Two air cylinders raise the castor frame of a glass table by 100. A torsion shaft beside the frame carries a fork near each end, so that both ends rise together when a sheet lies off-centre. We need that fork.

Take the shaft's axis as datum. The shaft is 40 in diameter and turns in fixed bearings, one just outside each fork, 0.3 from its outer face. The fork moves a frame tube of 48 diameter, parallel to the shaft. The tube travels straight up and down, 130 to one side of the axis, from 50 below it to 50 above.

The frame's ends must stay within 3 of each other. The shaft's own twist uses most of that, so allow no more than 0.5 of play at the tube.

The heaviest sheet weighs 2,110 N. If it lay wholly over one end, the cylinders would still push alike, and each fork would pass on half: 1,055 N, up or down.

Two tables with two forks each make 80 a year.

The tube moves in a straight line while the fork swings, so its distance from the shaft changes from 130 at mid-height to 139.3 at both ends of the stroke. A closed eye would jam. The fork therefore has an open slot, 48.3 wide for the 48 tube. Its round end stays 3 clear of the tube at mid-height, and the jaws reach 20 past the tube's axis at the ends.

A slot of 48.5 misses the limit on play. With the fork 21 degrees off level, the tube can move 0.5 / cos 21 = 0.54 up and down in it, and nothing is left for the laser's tolerance. So I have the slot cut 0.3 over the tube's measured diameter, which is 48.3 for a true 48. Held to 0.15 either way, that gives 0.45 / cos 21 = 0.48 at most. Fork and frame are painted, but the slot and the tube where it runs in it must stay bare: four coats of 0.06 would take 0.24, and the narrowest slot has only 0.15 to spare. The slot is masked, and I ask the frame's designer to leave the tube bare for 30 at each fork.

It is a flat profile, so I cut it by laser from S235 plate of 12 and weld it to the shaft through a hole of 40.3. No machining is needed. A hole of 40 has no clearance, and if it came out small it wouldn't go over the shaft. The weld goes on the inner face only, as a bead on the outer one would foul the bearing.

The jaws are 16 wide. At the end of the stroke the fork stands 21 degrees off level, so the jaw feels 1,055 / cos 21 = 1,130 N. The worst section, 12 x 17.7, lies 21 from that force: 1,130 x 21 / 627 = 38 N/mm2. That is low for S235, which suits a part that is loaded at every lift.

The model, in CadQuery:

```python
"""Levelling fork. The shaft's axis is z; the jaws, which point along x, straddle the frame tube."""

import math
import cadquery as cq

STROKE = 100
SPINE = (48, 3)
LEVEL_SHAFT_D = 40
FORK_ARM = 130
FORK_T = 12
FORK_RIM = 16

gap, reach = SPINE[0] + 0.3, math.hypot(FORK_ARM, STROKE / 2) + 20  # the slot is cut 0.3 over the tube's measured diameter
half = gap / 2 + FORK_RIM

piece = (
    cq.Workplane("XY")
    .moveTo((reach - half) / 2, 0)
    .box(reach + half, 2 * half, FORK_T)
    .edges("|Z and <X")
    .fillet(30)
    .edges("|Z and >X")
    .fillet(8)
)

jaws = (
    cq.Workplane("XY")
    .moveTo(reach, 0)
    .slot2D(2 * (reach - FORK_ARM + 3) + gap, gap)
    .extrude(FORK_T / 2, both=True)
)
bore = cq.Workplane("XY").circle(LEVEL_SHAFT_D / 2 + 0.15).extrude(FORK_T / 2, both=True)  # goes over the shaft as cut

result = piece.cut(jaws).cut(bore)
```
